We need an arm that holds a front motor of a quadcopter. Take the centre of the flight stack as datum, x outward, nose toward -y.

- Motor axis at (98.6, -37.3); M3 screws on 16 to 19 mm circles; a shaft clip needs an 8 mm relief. Thrust is 15 N upward.
- The root lies between two plates 5 mm apart, inside x 0 to 17 and y 0 to -48. Other roots begin at x 0 and y 0.
- M3 screws pass at (32.9, -19.7), where the plates' grip begins, and at (12.7, -44.6).
- A stack screw, M3 at (15.25, -15.25), stays in place when the arm is changed. So may an M2 screw at (10, -10). The way out is diagonal, outward and forward.

Arms break often, so a cheap spare matters more than the last bit of stiffness. The same part should serve the mirrored side. 4,000 a year.

A cheap spare points to plain 3K carbon fibre epoxy plate with 0/90 plies, at least 55 GPa and 600 MPa in bending. It is 5 mm thick to fill the gap, routed from sheet with the arm lying along one set of fibres.

The lever from motor to first screw is 68 mm. The shank is 9.4 mm wide and keeps 6.2 mm beside the screw hole, with a section modulus of 25.4 mm³ after bevelling. Full thrust gives 15 x 68 / 25.4 = 40 MPa there, and the motor lifts about 0.3 mm.

A 3.2 mm slot runs along the root's diagonal and opens toward the centre. It passes both stack screws, so the arm slides straight out once its own two screws are gone and the stack screw is slack.

The pad has a 13 mm radius, with four radial slots that cover the 16 to 19 mm circles and an 8 mm hole for the clip. A horn on its forward side reaches about 22 mm from the axis. Both faces have the same 0.3 mm bevel, so the arm can be turned over for the other side.

CAD program (FreeCAD, mm):

```python
"""Front arm."""

import math
import FreeCAD as App
import Part
from FreeCAD import Vector

ARM_T = 5
BEVEL = 0.3
BODY_HALF = 16
WAIST_HALF = 17
M3_CLEAR = 3.2
STACK = 30.5  # mates with the 30.5 x 30.5 M3 flight stack
NOSE_POST = (12.7, -81.3)
FRONT_POST = (NOSE_POST[0], -44.6)
LOBE_R = BODY_HALF - NOSE_POST[0]
LOBE_X = BODY_HALF - 2 * LOBE_R
FRONT_ARM = {"motor": (98.6, -37.3), "angle": -15, "ear": 68, "side": -1, "heel": -21, "belly": (0, 13.4), "tip": (18.8, 12.2), "throat": 26}
SHANK_HALF = 4.7
PAD_R = 13
NECK_R, HEEL_R, THROAT_R, TIP_R = 20, 12, 6, 0.6
MOTOR_RELIEF = 8
MOTOR_CIRCLES = (16, 19)  # mates with 22xx and 23xx motors, M3 on 16 to 19 mm
ARMPIT_R = 10
WAIST_FRONT_R = 12
ROOT_GAP = 0.1
ROOT_CORNER = 9.3
FRONT_ROOT_EDGE = [(ROOT_GAP, -17.5, 1), (LOBE_X, -22, 3)]
Z_AXIS = Vector(0, 0, 1)


def rounded_edges(corners):
    """Lines and tangent arcs through corners (x, y, radius), from the first corner to the last. Two quarter turns that meet make one half round."""
    edges, turns = [], []
    for i, (x, y, r) in enumerate(corners):
        here = Vector(x, y, 0)
        if not r:
            turns.append((here, here, here))
            continue
        back, ahead = ((Vector(c[0], c[1], 0) - here).normalize() for c in (corners[i - 1], corners[i + 1]))
        half = math.acos(back.dot(ahead)) / 2
        reach = r / math.tan(half)
        start, end = here + back * reach, here + ahead * reach
        middle = here + (back + ahead).normalize() * (r / math.sin(half) - r)
        if turns and (start - turns[-1][2]).Length < 1e-6:
            start, middle = turns.pop()[0], start
        turns.append((start, middle, end))
    for i, (start, middle, end) in enumerate(turns):
        if (end - start).Length > 1e-6:
            edges.append(Part.Arc(start, middle, end).toShape())
        if i < len(turns) - 1 and (turns[i + 1][0] - end).Length > 1e-6:
            edges.append(Part.LineSegment(end, turns[i + 1][0]).toShape())
    return edges


def upright(shape, point):
    """The upright edge of the plate at a corner of its outline."""
    middle = Vector(point[0], point[1], ARM_T / 2)
    return min(shape.Edges, key=lambda e: e.CenterOfMass.distanceToPoint(middle))


def on_arm(arm, along, across=0):
    """A point of the frame, given from the motor axis in the arm's own axes."""
    p = App.Rotation(Z_AXIS, arm["angle"]).multVec(Vector(along, across, 0)) + Vector(*arm["motor"], 0)
    return p.x, p.y


def in_arm(arm, x, y):
    """A point of the frame in the arm's own axes."""
    p = App.Rotation(Z_AXIS, -arm["angle"]).multVec(Vector(x, y, 0) - Vector(*arm["motor"], 0))
    return p.x, p.y


def flank(arm, across, x):
    """Where a line beside the arm's centre line reaches x."""
    x0, y0 = on_arm(arm, 0, across)
    return x, y0 + (x - x0) * math.tan(math.radians(arm["angle"]))


FRONT_LOBE = [(LOBE_X, FRONT_POST[1] - LOBE_R, LOBE_R), (BODY_HALF, FRONT_POST[1] - LOBE_R, LOBE_R)]


def front_root():
    """The inner end of a front root, from the waist to the centre line. An open slot along the stack's diagonal lets it slide off its stack screw."""
    r, corner = M3_CLEAR / 2, ROOT_CORNER - ROOT_GAP
    mouth, end = ROOT_CORNER / math.sqrt(2), STACK / math.sqrt(2) + r
    slot = [((u - v) / math.sqrt(2), -(u + v) / math.sqrt(2), radius) for u, v, radius in ((mouth, -r, 0.5), (end, -r, r), (end, r, r), (mouth, r, 0.5))]
    return [(WAIST_HALF, -ROOT_GAP, 0.5), (corner, -ROOT_GAP, 1), *slot, (ROOT_GAP, -corner, 1), *FRONT_ROOT_EDGE]


def motor_slot():
    """A motor screw slot along +x."""
    r = M3_CLEAR / 2
    inner, outer = (d / 2 for d in MOTOR_CIRCLES)
    outline = Part.Wire([
        Part.LineSegment(Vector(inner, -r, 0), Vector(outer, -r, 0)).toShape(),
        Part.Arc(Vector(outer, -r, 0), Vector(outer + r, 0, 0), Vector(outer, r, 0)).toShape(),
        Part.LineSegment(Vector(outer, r, 0), Vector(inner, r, 0)).toShape(),
        Part.Arc(Vector(inner, r, 0), Vector(inner - r, 0, 0), Vector(inner, -r, 0)).toShape(),
    ])
    return Part.Face(outline).extrude(Vector(0, 0, ARM_T))


def arm_body(arm, root, post):
    """An arm along +x with the motor axis at the origin; root runs from the plain flank round to the horn's. Bevelled on both faces, it serves both sides of the frame."""
    side = arm["side"]
    neck = Vector(-math.sqrt(PAD_R**2 - SHANK_HALF**2), -side * SHANK_HALF, 0)
    heel = Vector(arm["heel"], side * SHANK_HALF, 0)
    belly, tip = (Vector(x, side * y, 0) for x, y in (arm["belly"], arm["tip"]))
    throat = App.Rotation(Z_AXIS, side * arm["throat"]).multVec(Vector(PAD_R, 0, 0))
    edges = rounded_edges([(neck.x, neck.y, 0), *((*in_arm(arm, x, y), r) for x, y, r in root), (heel.x, heel.y, 0)])
    edges += [
        Part.Arc(heel, belly, tip).toShape(),
        Part.LineSegment(tip, throat).toShape(),
        Part.Arc(throat, Vector(0, -side * PAD_R, 0), neck).toShape(),
    ]
    body = Part.Face(Part.Wire(edges)).extrude(Vector(0, 0, ARM_T))
    for corner, radius in ((neck, NECK_R), (heel, HEEL_R), (throat, THROAT_R), (tip, TIP_R)):
        body = body.makeFillet(radius, [upright(body, corner)])
    body = body.makeChamfer(BEVEL, [e for e in body.Edges if abs(e.CenterOfMass.z - ARM_T / 2) > 1])

    cuts = [Part.makeCylinder(MOTOR_RELIEF / 2, ARM_T)]
    for angle in (45, 135, 225, 315):
        cuts.append(motor_slot().rotated(Vector(0, 0, 0), Z_AXIS, angle))
    for x, y in ((-arm["ear"], 0), in_arm(arm, *post)):
        cuts.append(Part.makeCylinder(M3_CLEAR / 2, ARM_T, Vector(x, y, 0)))
    return body.cut(cuts)


root = [(*flank(FRONT_ARM, SHANK_HALF, WAIST_HALF), WAIST_FRONT_R), *front_root(),
        *FRONT_LOBE, (*flank(FRONT_ARM, -SHANK_HALF, BODY_HALF), ARMPIT_R)]

result = arm_body(FRONT_ARM, root, FRONT_POST)
Part.show(result)
```
